This is the bearing housing of a welded rocking arm that carries a robot's drive wheel and front castor. It swings a few degrees on a fixed 40 mm pin.

Datum: the face of the pin's flange, measured outward along the pin.
- A retaining washer faces the flange at 114.2 mm.
- A dry flanged bush is pressed into each end: 44 mm outside, 24 mm long in the seat, with a flange 53 mm in diameter and 2 mm thick. Total end play is 0.2 mm.
- Two 10 mm arm plates, centred at 40 and 100 mm, are welded round the housing. Their holes are cut to suit it.
- A box section passes underneath, its top 35 mm below the pin's axis.
- Load: 4.8 kN across the pin, acting at 117 mm; allow a third more for uneven floors.
- 100 a year.

The load acts beyond the outer bush, so the bushes should be as far apart as the pin allows. Between flange and washer, less two bush flanges and the play, that leaves a length of 110 mm. The outer bush then carries 4.8 × 103/86 = 5.7 kN, or 6 MPa on its 40 × 24 mm; a third more makes 8 MPa.

The outside diameter is 60 mm. It gives the 53 mm bush flanges an end face to rest on and stays 5 mm clear of the box below. The wall is 8 mm, thick enough to weld to both plates and still be bored true afterwards.

I start from thick S355 tube, which welds to the arm without trouble. It is faced and rough-bored on the lathe, then finished to 44 mm once the arm is welded, because the heat will pull the bore. All end edges have 1 mm chamfers, which lead the bushes in.

CAD program (CadQuery, mm):

```python
"""Rocker tube, along z. Its inner end is at z = 0, 2.1 mm outward from the face of the pin's flange."""

import cadquery as cq

ROCKER_TUBE = (60, 110)
ROCKER_BUSH = (44, 26, 53, 2)


def sleeve(bore, outside, length, edge=0.3):
    return (
        cq.Workplane("XY")
        .circle(outside / 2)
        .circle(bore / 2)
        .extrude(length)
        .edges("%CIRCLE")
        .chamfer(edge)
    )


result = sleeve(ROCKER_BUSH[0], *ROCKER_TUBE, 1)
```
